- The pivot of a 92 kg steel arm that swings through 142° by crane, several times a day.
- Datum: the fork's left outer face. Cheeks at 0–24 and 76–100, both bored 25.
- The arm's tongue runs between them on two dry composite bushes, bore 25, at 25.6–45.6 and 54.4–74.4.
- An M6 set screw in the right cheek points at the pin's axis, 88 from the datum.
- Worst load: 6 kN across the pin, acting 90 mm to the right of the fork's middle while the arm is propped.
- The pin goes in from the left and must come out again for new bushes.
- Coolant reaches it. One per machine, 25 a year.

Bending decides the steel here. The off-centre 6 kN tilts the tongue with 540 N m. That puts about 22 kN on the right bush and 240 N m in the pin. Over a section modulus of 1,527 mm³ this is about 157 MPa, comfortable for heat-treated 42CrMo4.

The pin's shank is turned 0.3 mm oversize and induction-hardened where the bushes run, because dry bushes need a hard, smooth shaft. It is then ground to 24.96 mm for a slip fit in cheeks and bushes.

A head of 42 × 14 stops it against the left face. The shank is 116 long and stands 16 proud on the right. A groove 7 wide and 1.5 deep, centred 88 from the head, takes the set screw. It holds the pin endways, and any burr the screw raises stays below the surface, so the pin still draws out. Both ends are chamfered by 1 mm.

The model, in CadQuery:

```python
"""Hinge pin."""

import cadquery as cq

THICK = 100
FACE = THICK / 2
HINGE_D, HINGE_HEAD, HINGE_STUB = 25, (42, 14), 16
CLEVIS_W = 52
SLIP, EDGE = 0.04, 1  # play of slip and running fits, off the shaft; broken edges
PIN_GROOVE = (7, 1.5)


def cheek(gap):
    """How far the middle of a fork's cheek lies from the frame's middle."""
    return (gap / 2 + FACE) / 2


d = HINGE_D
head = HINGE_HEAD
gap = CLEVIS_W
length = THICK + HINGE_STUB

width, deep = PIN_GROOVE
shaft = cq.Workplane("XY").circle((d - SLIP) / 2).extrude(length)
groove = (
    cq.Workplane("XY", origin=(0, 0, FACE + cheek(gap) - width / 2))
    .circle(d)
    .circle(d / 2 - deep)
    .extrude(width)
)
pin = (
    cq.Workplane("XY")
    .circle(head[0] / 2)
    .extrude(-head[1])
    .union(shaft)
    .faces("<Z or >Z")
    .edges()
    .chamfer(EDGE)
    .cut(groove)
)

result = pin
```
